We need the outer lid of a swinging wheel arm, right side. It closes the gear case, bears the shafts' outer ends and takes the spring that presses the wheel down. Datum: pivot axis; w outward from the case's rim.

- Case lobes: radius 12.4 at the pivot, 11.8 at 12, 24 and 36 mm, 14.6 at the axle, 51.9.
- Case screw bores, 1.75: at 8 (13.4 above), 34 (12.8 below), 57 (15.5 below).
- 2 mm pins at 12, 24, 36 end at w 1.6; their gears end at w -6.9, -4.1, -0.2.
- Axle's bronze bush: 6 x 4 mm, w 0 to 4.
- Chassis bearing: bore 8.2, w 2 to 4.8. Chassis wall: w 5.5.
- Spring hook: 26 above the pivot, 6 away from the axle; 16 N toward the axle.
- As the arm drops, it must push a switch lever 20 above the pivot, 9 toward the axle.

60,000 yearly.

The lid is a flat 1.6 mm plate in ABS, shaped to the case's lobes, with everything else moulded onto it.

An 8 mm stub at the pivot is the arm's outer journal. It is cored to 4.6 mm, which leaves a wall of 1.7 mm. A closed boss at the axle holds the bush. Both end short of the chassis wall.

A horn rises from the pivot to a 2.4 mm eye for the spring. At its root, 13 mm wide, 16 N bends it by 16 x 14 / (1.6 x 13² / 6) = 5 MPa. The horn's edge also pushes the switch lever.

Three pins in three round holes would fight over small errors of pitch. So the last pin locates the lid by a hole, and the other two stand in slots 0.4 mm longer along the arm; the slots' flanks still take the teeth's force. Posts over the first two gears leave them 0.15 mm of play.

CAD program (build123d, mm):

```python
"""Right arm lid. x runs from pivot to axle, and z is w. It is drawn as a left lid with y up, then mirrored: in the result, y points down."""

from functools import cache
from math import radians, tan
from build123d import *

THIN = 1.6
DRAFT = 0.6
GRIP = 2.5  # length of a moulded seat that has no draft
BIG, SMALL = 2.9, 2.2  # thread-forming screws
CLEAR = {BIG: 3.2, SMALL: 2.4}
SIDES = (1, -1)  # the two ends of a slot
ARM_W = 16
FINE, COARSE = 0.5, 0.6  # gear modules
PINION = 12
GEAR = 36
LAST_PINION = 14
LAST_GEAR = 39
STEP = FINE * (PINION + GEAR) / 2
ARM_L = 3 * STEP + COARSE * (LAST_PINION + LAST_GEAR) / 2
GEAR_PLANES, PIN_SEAT, PIN_SLOT = (2, 4.8, 7.6), 2.04, 0.4
LOBES = [(0, 12.4), (STEP, 11.8), (2 * STEP, 11.8), (3 * STEP, 11.8), (ARM_L, 14.6)]
ARM_EARS = [(57, -15.5), (34, -12.8), (8, 13.4)]
HORN = (-6, 26)
TRUNNION_D = 8


def drafted(face, z0, z1, angle=DRAFT):
    """The face raised from z0 to z1; its sides lean in toward z1."""
    solid = Solid.extrude(face.moved(Pos(0, 0, z0)), (0, 0, z1 - z0))
    sides = [f for f in solid.faces() if abs(f.normal_at().Z) < 0.5]
    return solid.draft(sides, Plane((0, 0, z0), z_dir=(0, 0, z1 - z0)), angle) if angle else solid


def peg(at, z0, z1, d, angle=DRAFT):
    """A round post or hole of diameter d at z0, which narrows toward z1."""
    base, end = Plane((*at, z0), x_dir=(1, 0, 0), z_dir=(0, 0, z1 - z0)), d / 2 - abs(z1 - z0) * tan(radians(angle))
    return Solid.make_cone(d / 2, end, abs(z1 - z0), base) if angle else Solid.make_cylinder(d / 2, abs(z1 - z0), base)


def rod(at, z0, z1, d):
    return peg(at, z0, z1, d, 0)


def press_seat(at, bottom, mouth, d):
    """A hole that grips at its bottom and leads in from its mouth."""
    step = bottom + (GRIP if mouth > bottom else -GRIP)
    return [rod(at, bottom, step, d), peg(at, step, mouth, d, -1)]


def slot(at, width, travel):
    """A round-ended slot along x."""
    (x, y), r, half = at, width / 2, travel / 2
    ends = [Edge.make_three_point_arc((x + way * half, y - way * r), (x + way * (half + r), y), (x + way * half, y + way * r)) for way in SIDES]
    return Face(Wire([*ends, *(Edge.make_line(a @ 1, b @ 0) for a, b in (ends, ends[::-1]))]))


def cut(*solids):
    add(list(solids), mode=Mode.SUBTRACT)


CASE_RIM = ARM_W - THIN
GEAR_PINS = [(STEP * k, 0) for k in (1, 2, 3)]


@cache
def make_arm_lid():
    with BuildPart() as lid:
        with BuildSketch():
            for u, r in LOBES:
                with Locations((u, 0)):
                    Circle(r)
            with Locations(*ARM_EARS):
                Circle(2.6)
            Polygon((-9.5, 7), (5, 9), (-2.5, HORN[1] + 1), (-9.5, HORN[1]), align=None)  # horn for the spring and the drop switch
            with Locations(HORN):
                Circle(3.7)
            with Locations(HORN):
                Circle(1.2, mode=Mode.SUBTRACT)
        extrude(amount=THIN)
        add([peg((0, 0), 1, THIN + 3.6, TRUNNION_D), peg((ARM_L, 0), 1, THIN + 3.4, 9.4)])
        add([peg(at, 1, z + 5.65 - CASE_RIM, 4.3) for at, z in zip(GEAR_PINS[:2], GEAR_PLANES)])  # spacers over the first two gears
        cut(peg((0, 0), 0, THIN + 2, 4.6), *press_seat((ARM_L, 0), 4, 0, 5.94), *(rod(at, -1, 3, CLEAR[SMALL]) for at in ARM_EARS))
        # the last pin locates the lid; the others stand in slots along the arm, whose flanks take the teeth's force
        cut(peg(GEAR_PINS[2], THIN, -10, PIN_SEAT, -DRAFT), *(drafted(slot(at, PIN_SEAT, PIN_SLOT), 0, z, angle) for at in GEAR_PINS[:2] for z, angle in ((THIN, 0), (-10, -DRAFT))))
    return lid.part


result = mirror(make_arm_lid(), Plane.XZ)
```
